A cat ball's core is kept from spinning by a yoke that leans on the floor. This is the yoke's half on the charging side. From the ball's centre: z along the axle to this side, x back, y up.

- Core hub: 14.6 mm across, with a 1.2 mm O-ring in a 13.2 mm groove at z 21.3, and a 17 mm shoulder at z 19.6. The arm must hold 10 mN m, slip before 590, and push on by hand.
- Wheel: 50.4 mm across, its side at z 19.9 with a 17.25 mm bore. A light in the core glows through this side, and must show while the cap is open.
- Other arm: joined for good at z 0, behind the wheel.
- Tail hook: 3.2 mm thick, 1.6 mm inside radius, centred on x 28.8, y -6.1, z 0; tug 20 N.
- Soft cap: 19.8 mm across when free, seated at z 21.6, with a bead at z 22 to 22.3 and a 2.4 x 1.2 mm tether toward the bridge. A fingernail must open it.
- 300,000 a year.

Hub, tail and cap meet in this arm, which also has to be joined to the other arm for good. ABS suits that, as it is injection moulded cheaply and takes solvent cement.

The bore is 15.1 mm. It leaves the O-ring 0.95 mm and squeezes it by a fifth, so the arm is held by friction and slips under a hard tug. A lead-in of 18 degrees opens to 15.75 mm, wider than the fitted ring's 15.6, so the ring isn't nicked. It starts in a collar that enters the wheel's bore and seats on the shoulder.

The bridge is 3.5 mm thick and clears the wheel by about 2 mm. A window in it leaves a 2.2 mm round rail for the hook. With half the tug on this 3 mm stub, the stress is 21 MPa. A dovetailed tenon, 6 mm wide and 7 long, crosses the joint on the inner face, which stretches when the yoke is sprung off.

Windows in the recess catch the cap's bead, and a nail scoop lies opposite the tether's slot.

CAD program (build123d, mm):

```python
"""Control arm."""

import math
from build123d import *

DRAFT = 0.7
LEAD = 0.3  # lead-in chamfers
FIT = 0.2  # play between two mouldings that don't move, and of screw holes
SLIP = 0.1  # play of pegs, bought parts and glued seats
WALL = 1.2
O_RING_AT = 21.3
GRIP_D = 15.1  # squeezes the O-ring by a fifth: the yoke slips at about 100 mN m, and at 20 if oil gets in
GRIP_FROM = 20.6  # the bore has no lip to nick the O-ring; with the bridge's spring it lets go at about 20 N
GRIP_LEAD, GRIP_LEAD_ANGLE, GRIP_EDGE = 1, 18, 0.15  # lead-in to ISO 3601-2, with rounded edges; its mouth is wider than the fitted O-ring
GRIP_COLLAR_R = 8.35  # carries the lead-in, and seats on the hub's shoulder inside the shell's bore
YOKE_IN = 20.3
YOKE_RING_R = 14.25
DOME_R, DOME_H, DOME_BACK = 28.5, 26.5, 2.3  # the outer face, an ellipsoid set back from the axle
ARCH_R, ARCH_H = 27.3, 25.2  # the inner face
BRIDGE_HALF = 7.3
NECK_ANGLE, NECK_R = 27, 16
YOKE_DRAFT = 1
YOKE_EDGE = 0.6
SEAM = 0.2  # the notch where the arms meet
YOKE_WALL = 1.5
POCKET_END = 19
LEDGE = 21.6
RIM_R, RIM_H = 8.3, 0.8
SCOOP_R, SCOOP_AT, SCOOP_FLOOR = 4, 6.8, 22.9
RAIL_AT, RAIL_D = (28.8, -6.1), 2.2
EYE_R, EYE_HALF = 5.5, 3  # room to unhook the tail with the yoke on the ball
TENON_AT, TENON_W, TENON_L = (27.15, 3.25), 6, 7  # on the bridge's inner face, which stretches when the arms are sprung off or the crown is hit
TENON_ROOT = 1.9
TENON_TIP = 1
TENON_FLARE = 10
CAP_R = 9.7
CAP_CATCHES, CAP_CATCH_H = [(110, 50), (250, 50)], 1  # bearing and width, in degrees, of the windows that the bead snaps into
PEEP = (34, 14)  # a like window shows the light while the cap is open
TETHER_W = 2.4
TETHER_SLOT_TOP = (23.8, 22.9)  # at the recess and at the back of its wall
UP = (Align.CENTER, Align.CENTER, Align.MIN)


def polar(r, angle, about=(0, 0)):
    return about[0] + r * math.cos(math.radians(angle)), about[1] + r * math.sin(math.radians(angle))


def level(z):
    return Plane.XY.offset(z)


HUB_SHOULDER = GRIP_FROM - GRIP_LEAD


def dome(r, h, back=0):
    """The upper half of an ellipsoid, set back along X."""
    with BuildPart() as p:
        with BuildSketch(Plane.XZ):
            with Locations((back, 0)):
                Ellipse(r, h)
                Rectangle(2 * r, 2 * h, align=(Align.MAX, Align.MIN), mode=Mode.INTERSECT)
        revolve(axis=Axis((back, 0, 0), (0, 0, 1)))
    return p.part


def sector(profile, angle, span):
    """A profile of (r, z) points, turned through span degrees about the bearing angle."""
    with BuildPart() as p:
        with BuildSketch(Plane.XZ.rotated((0, 0, angle - span / 2))):
            Polygon(*profile, align=None)
        revolve(axis=Axis.Z, revolution_arc=span)
    return p.part


def yoke_outline(inset):
    """A ring that narrows into the bridge."""
    r, half = YOKE_RING_R - inset, BRIDGE_HALF - inset
    leave = polar(r, 90 - NECK_ANGLE)
    corner = leave[0] + (leave[1] - half) / math.tan(math.radians(NECK_ANGLE))
    with BuildSketch() as s:
        with BuildLine():
            FilletPolyline(leave, (corner, half), (DOME_R + 5, half), radius=NECK_R + inset)
            mirror(about=Plane.XZ)
            Line((DOME_R + 5, half), (DOME_R + 5, -half))
            ThreePointArc(leave, (-r, 0), (leave[0], -leave[1]))
        make_face()
    return s.sketch


def yoke_prism(inset):
    """The outline along the axle, with draft; it is true to size at the ring's inner face."""
    slope = math.tan(math.radians(YOKE_DRAFT))
    sections = [level(z) * yoke_outline(inset + (z - YOKE_IN) * slope) for z in (-1, DOME_H + 1)]
    with BuildPart() as p:
        loft(sections, ruled=True)
    return p.part


def arch(more=0.0):
    """The room that the ball turns in."""
    with BuildPart() as p:
        add(dome(ARCH_R + more, ARCH_H + more))
        split(bisect_by=level(YOKE_IN + more), keep=Keep.BOTTOM)
    return p.part


def yoke_arm(hand, seat):
    """One arm, without its tenon or mortise; hand is the side opposite the eye, seat the profile of its bore and rim."""
    rail = (RAIL_AT[0], hand * RAIL_AT[1])
    with BuildPart() as pocket:
        add(yoke_prism(YOKE_WALL))
        split(bisect_by=Plane.YZ.offset(POCKET_END), keep=Keep.BOTTOM)
        add(dome(DOME_R - WALL, DOME_H - WALL, DOME_BACK), mode=Mode.INTERSECT)
        Cone(CAP_R + WALL - 0.4, CAP_R + WALL + 0.1, DOME_H, align=UP, mode=Mode.SUBTRACT)
    with BuildPart() as p:
        add(yoke_prism(0))
        add(dome(DOME_R, DOME_H, DOME_BACK), mode=Mode.INTERSECT)
        rim = p.faces().filter_by(GeomType.REVOLUTION).edges()
        fillet([e for e in rim if e.center().Z > 1 and abs(e.center().Y) > 1 or e.center().X < -CAP_R], YOKE_EDGE)
        add(arch(), mode=Mode.SUBTRACT)
        chamfer(p.faces().filter_by(Plane.XY).sort_by(Axis.Z)[0].edges(), SEAM)
        add(pocket.part, mode=Mode.SUBTRACT)
        with BuildSketch(Plane.XZ):  # the bore, the rim and the cap's recess
            Polygon((0, YOKE_IN), *seat, (CAP_R, LEDGE), (CAP_R, DOME_H + 1), (0, DOME_H + 1), align=None)
        revolve(axis=Axis.Z, mode=Mode.SUBTRACT)
        with BuildSketch():  # the eye leaves a round rail for the hook
            with Locations(rail):
                Circle(EYE_R)
                Circle(RAIL_D / 2, mode=Mode.SUBTRACT)
        extrude(amount=EYE_HALF, mode=Mode.SUBTRACT)
    return p.part


def tenon(hand, end, play=0.0, inward=0.0):
    """A dovetailed wedge from the seam to z = end; its back leans with the bridge. inward opens its mortise toward the tread."""
    at = (TENON_AT[0], hand * TENON_AT[1])
    lean = abs(end) * math.tan(math.radians(DRAFT))
    sections = ((-math.copysign(SEAM, end), 0, TENON_ROOT, TENON_W), (end, lean, TENON_TIP, TENON_W - 2 * LEAD))
    with BuildPart() as p:
        for z, shift, thick, wide in sections:
            with BuildSketch(Plane((*at, z), x_dir=(*at, 0), z_dir=(0, 0, 1))):
                with Locations((shift + thick + play, 0)):
                    Trapezoid(wide + 2 * play, thick + play + inward, 90 - TENON_FLARE, rotation=90, align=(Align.CENTER, Align.MIN))
        loft(ruled=True)
    return p.part


r, rim_top = GRIP_D / 2, LEDGE + RIM_H
inside, behind = CAP_R - 0.4, CAP_R + WALL + 0.2  # the faces of the recess's wall, with room to spare
with BuildPart() as p:
    add(yoke_arm(1, [(r, YOKE_IN), (r, rim_top), (RIM_R - 0.1, rim_top), (RIM_R, LEDGE)]))
    with BuildSketch(Plane.XZ):  # the collar
        Polygon((r, HUB_SHOULDER), (GRIP_COLLAR_R - 0.02, HUB_SHOULDER), (GRIP_COLLAR_R, YOKE_IN), (r, YOKE_IN), align=None)
    revolve(axis=Axis.Z)
    with Locations((0, 0, HUB_SHOULDER)):  # the lead-in for the O-ring
        Cone(r + GRIP_LEAD * math.tan(math.radians(GRIP_LEAD_ANGLE)), r, GRIP_LEAD, align=UP, mode=Mode.SUBTRACT)
    fillet([e for e in p.edges().filter_by(GeomType.CIRCLE) if e.is_closed and e.radius < GRIP_COLLAR_R - SLIP and e.center().Z < O_RING_AT], GRIP_EDGE)
    for angle, span in (*CAP_CATCHES, PEEP):
        add(sector([(inside, YOKE_IN), (behind, YOKE_IN), (behind, LEDGE + CAP_CATCH_H), (inside, LEDGE + CAP_CATCH_H)], angle, span), mode=Mode.SUBTRACT)
    with BuildSketch(Plane.XZ):  # slot for the cap's tether
        Polygon((inside, YOKE_IN), (behind, YOKE_IN), (behind, TETHER_SLOT_TOP[1]), (inside, TETHER_SLOT_TOP[0]), align=None)
    extrude(amount=(TETHER_W + FIT) / 2, both=True, mode=Mode.SUBTRACT)
    with BuildSketch(level(SCOOP_FLOOR)):  # nail scoop
        with Locations((-SCOOP_AT, 0)):
            Circle(SCOOP_R)
    extrude(amount=3, taper=-40, mode=Mode.SUBTRACT)
    add(tenon(1, -TENON_L))

result = p.part
```
